A folding aircraft arm needs a thumb latch that holds it open in flight. Datum: the latch's 4 mm pivot pin at mid-height, x towards the rotor, y away from the hinge block.

The block's side lies at y −6.5, and its ears leave 26 mm of height. When the arm is home, a lug on it, 9 mm high, reaches out to y 2.5. Its rotor-side face crosses y 0 at x 33 and leans 4°. The arm pulls the lug towards +x with up to 31 N, and this pull must not open the latch. Play at the lug should be about 0.1 mm on every arm, whatever the machining spread.

A coil spring of 5 mm diameter at x −18 presses from the block towards +y with 4 N; its outer end sits at y −1. The latch opens by 10°, and the block should stop it at both ends. Grit is likely. Four per aircraft, 600 a year.

I make the latch a lever with a window that drops over the lug. It is milled from 7075-T6, 25.6 mm high, so it runs between the ears with 0.2 mm at each side.

The window is 16 mm high for a 9 mm lug, which leaves room for grit. It ends 0.5 mm beyond the lug's face. An M3 screw through the nose closes that gap and is set to 0.1 mm on each arm, so the milling need not be that exact. The screw lies on the line through the pivot, so the arm's pull has little lever. With the leaning face it still lifts the nose with about 3 N, which the spring and friction hold.

A 3 mm wide land beside the pivot rests on the block when shut. The tail runs 24 mm behind the pivot and is bevelled to meet the block at 10°. A shallow 5.5 mm seat in it keeps the spring in place.

The part in OpenSCAD (millimetres):

```openscad
// Latch. Its pivot stands at x -18, y -26.5, at mid-height; y points towards the hinge block, opposite to the brief's.

$fn = 96;
eps = 0.01;

BLOCK_W = 40;
BLOCK_H = 36;
EAR_T = 5;
SLOT_H = BLOCK_H - 2 * EAR_T;
LUG_X = 15;
LATCH_NOSE = LUG_X + 8;
LATCH_TAKE_UP = 0.5;
LATCH_AT = [-18, -26.5];
LATCH_H = SLOT_H - 0.4;
LATCH_TAIL = 24;
LATCH_LIFT = 10;
LATCH_WINDOW_X = -5;
LATCH_WINDOW_H = 16;
LATCH_BORE = 4.03;
SPRING_X = -36;
SPRING_SEAT_D = 5.5;
SPRING_ENDS = [-17, -25.5];

function unit(v) = v / norm(v);

// The arc of radius r that rounds corner p between its neighbours a and b.
function arc(a, p, b, r) =
    let (u = unit(a - p),
         v = unit(b - p),
         half = acos(u * v) / 2,
         centre = p + unit(u + v) * r / sin(half),
         start = p + u * r / tan(half) - centre,
         from = atan2(start[1], start[0]),
         turn = (cross(p - a, b - p) > 0 ? 1 : -1) * (180 - 2 * half),
         steps = ceil(abs(turn) * $fn / 360))
    [for (i = [0 : steps]) centre + r * [cos(from + turn * i / steps), sin(from + turn * i / steps)]];

// A polygon; a third number rounds that corner.
module outline(corners) {
    n = len(corners);
    xy = [for (c = corners) [c[0], c[1]]];
    polygon([
        for (i = [0 : n - 1])
            each len(corners[i]) == 3
                ? arc(xy[(i + n - 1) % n], xy[i], xy[(i + 1) % n], corners[i][2])
                : [xy[i]]
    ]);
}

module rounded_rectangle(size, r) {
    offset(r = r)
        translate([r, r])
            square([size[0] - 2 * r, size[1] - 2 * r]);
}

x = LATCH_AT[0];
y = LATCH_AT[1];
side = -BLOCK_W / 2;
tail = y + (side - y - LATCH_TAIL * sin(LATCH_LIFT)) / cos(LATCH_LIFT);  // meets the bracket at full lift

module latch() {
    difference() {
        linear_extrude(LATCH_H, center = true)
            outline([
                [x - LATCH_TAIL, tail],
                [x - LATCH_TAIL, y - 2, 1.5],
                [x, y - 4.2, 10],
                [LATCH_NOSE, y - 3, 1],
                [LATCH_NOSE, y + 3, 1],
                [-6, y + 3, 3.2],
                [-10, side],
                [-13, side],
                [x + 1, y + 4, 3.2]
            ]);

        // window
        rotate([90, 0, 0])
            linear_extrude(40)
                translate([LATCH_WINDOW_X, -LATCH_WINDOW_H / 2])
                    rounded_rectangle([LUG_X + LATCH_TAKE_UP - LATCH_WINDOW_X, LATCH_WINDOW_H], 3.2);

        // the set screw points at the pivot, so that the arm's pull has little lever to lift the latch
        translate([LUG_X, y, 0])
            rotate([0, 90, 0])
                cylinder(d = 3, h = LATCH_NOSE - LUG_X + eps);

        // pivot bore
        translate([x, y, 0])
            cylinder(d = LATCH_BORE, h = LATCH_H + 2 * eps, center = true);

        // spring seat
        translate([SPRING_X, SPRING_ENDS[1], 0])
            rotate([-90, 0, 0])
                cylinder(d = SPRING_SEAT_D, h = 5);
    }
}

latch();
```
